Wanted: the hand grip that turns a pipe cutter's feed screw and houses a spare wheel. Zero is the screw's shoulder; positive is rearward.

- Screw: straight knurl, 7.05 mm, from 0 to 7.2 mm. Its soft hollow end can be spread to 8.6 mm.
- Handle: a 28.5 mm spigot ends at -1.9 mm, and its shoulder is at -17 mm. The grip covers the spigot to keep in two cross pins, and turns free of it.
- Spare wheel: 20 mm across, 9.4 mm wide, from 7.6 to 17 mm.
- Cap: 30.4 mm disc seated at 17.1 mm. Two opposite snap arms, 7.3 mm wide, reach in to 8.4 mm; their barbs, at 10.2 to 10.7 mm, spring out to radius 14.9 mm. Two keys, 1.6 mm wide and 2.5 mm deep, stand at 45 degrees to the arms.
- Torque 3 N m with wet hands; diameter under 50 mm.
- 50,000 a year.

With a hollow at each end and a hub between, this is a casting: aluminium A380, powder coated. The outside is largest, 41.6 mm, at a crown 7.8 mm behind the shoulder. The die parts there, so both ends can draw. At that radius 3 N m is about 145 N of grip, and eight flutes up to 2.6 mm deep keep wet fingers from slipping.

A 3 mm web joins the hub to the grip. In front, the skirt's bore tapers from 30.2 mm for draft, still clears the spigot by 0.35 mm at its end, and covers the pins. Behind, the room holds the spare wheel.

That room leaves the hub only 7.2 mm of length. I ream it to 7.0 mm for a press fit on the knurl, and countersink its rear to 8.6 mm so the screw's end can be spread into it.

Two windows, about 8 x 3 mm, take the cap's barbs. Each needs a side core. Two keyways let the cap in only where barbs and windows meet.

CAD program (CadQuery, mm):

```python
"""Knob. Its axis is z, positive rearward; the screw's shoulder, zero in the brief, is at z = KNURL_X = 115.2."""

import math
import cadquery as cq

DRAFT = 1.5  # of the windows, in degrees; they widen outward
OPEN = 25.8
EYE_X = 68.5
EYE_L = 8
COLLAR_X = EYE_X + EYE_L + OPEN
COLLAR_L = 2
THRUST_T = 1
BLOCK_X = COLLAR_X + COLLAR_L + THRUST_T
BLOCK_L = 8
BLOCK_END = BLOCK_X + BLOCK_L
CLIP_X = BLOCK_END + 0.1
CLIP_GROOVE_W = 0.9
KNURL_X = CLIP_X + CLIP_GROOVE_W + 0.9
SCREW_END = 122.4
RIVET_D = 8.6
KNOB_X, KNOB_CROWN, KNOB_END = 99, 123, 133.8
KNOB_FRONT_R, KNOB_R, KNOB_END_R = 16.9, 20.8, 16.3
FLUTES = 8
FLUTE_FLANK = 22
FLUTE_DEEP = 2.6
FLUTE_FRONT = 0.6
SKIRT_R, WEB_T, HUB_R, HUB_BORE, ROOM_R = 15.1, 3, 6.5, 7, 14.7
WINDOW_X, WINDOW_L, WINDOW_W = 123.2, 3.2, 8.5
CAP_X = 132.3
CAP_R = 15.2
KEY_W, KEY_H, KEY_TURN = 1.6, 2.5, 45  # two keys let the cap in only where its barbs meet the windows


def tan(degrees):
    return math.tan(math.radians(degrees))


def knob_outside():
    knob = (
        cq.Workplane("XZ")
        .moveTo(0, KNOB_END)
        .lineTo(0, KNOB_X)
        .lineTo(KNOB_FRONT_R - 0.1, KNOB_X)
        .lineTo(KNOB_R - 0.15, KNOB_CROWN - 2.5)
        .threePointArc((KNOB_R - 0.0438, KNOB_CROWN - 1.2519), (KNOB_R, KNOB_CROWN))
        .bezier(
            [(KNOB_R - 0.05, KNOB_CROWN + 5), (KNOB_END_R + 2.5, KNOB_END - 0.7), (KNOB_END_R, KNOB_END)],
            includeCurrent=True,
        )
        .close()
        .revolve(360, (0, 0), (0, 1))
        .faces("<Z").edges().fillet(1.2)
    )
    root = KNOB_R - FLUTE_DEEP
    sections = []
    for z, r in ((KNOB_X, KNOB_FRONT_R - FLUTE_FRONT), (KNOB_CROWN, root), (KNOB_END, root - 0.3)):
        flank = r + 7 * tan(FLUTE_FLANK)
        points = [(r, 0, z), (flank, -7, z), (r + 5, 0, z), (flank, 7, z)]
        sections.append(cq.Wire.makePolygon([cq.Vector(*p) for p in points], close=True))
    flute = cq.Workplane(obj=cq.Solid.makeLoft(sections, True))
    for i in range(FLUTES):
        knob = knob.cut(flute.rotate((0, 0, 0), (0, 0, 1), (i + 0.5) * 360 / FLUTES))
    return knob


def knob_rooms():
    """The hollows in front of the web and behind it."""
    depth = KNURL_X - KNOB_X
    front = (
        cq.Workplane(obj=cq.Solid.makeCone(SKIRT_R, SKIRT_R - depth * tan(2), depth, cq.Vector(0, 0, KNOB_X)))
        .faces(">Z").edges().fillet(1)
    )
    web = KNURL_X + WEB_T
    rear = (
        cq.Workplane("XZ")
        .polyline([
            (0, SCREW_END), (HUB_R, SCREW_END), (HUB_R + 0.3, web), (ROOM_R - (CAP_X - web) * tan(2), web), (ROOM_R, CAP_X),
            (CAP_R + 0.1, CAP_X), (CAP_R + 0.2, KNOB_END), (0, KNOB_END),
        ])
        .close()
        .revolve(360, (0, 0), (0, 1))
        .faces("<Z").edges().fillet(1)
    )
    keyways = (  # the keyways
        cq.Workplane("XY", origin=(0, 0, CAP_X - KEY_H - 0.3))
        .rect(2 * CAP_R, KEY_W + 0.3)
        .extrude(KEY_H + 0.4, taper=-1)
        .rotate((0, 0, 0), (0, 0, 1), KEY_TURN)
    )
    return front, rear.union(keyways)


def knob_windows():
    outline = cq.Sketch().rect(WINDOW_W - 0.4, WINDOW_L - 0.2).vertices().fillet(0.4).reset()
    window = (
        cq.Workplane("YZ", origin=(ROOM_R - 2, 0, WINDOW_X + WINDOW_L / 2))
        .placeSketch(outline)
        .extrude(30, taper=-DRAFT)
    )
    return window, window.rotate((0, 0, 0), (0, 0, 1), 180)


knob = knob_outside()
for hollow in (*knob_rooms(), *knob_windows()):
    knob = knob.cut(hollow)

result = (
    knob.copyWorkplane(cq.Workplane("XY", origin=(0, 0, SCREW_END)))
    .cskHole(HUB_BORE, RIVET_D, 90, depth=SCREW_END - KNOB_X)
)
```
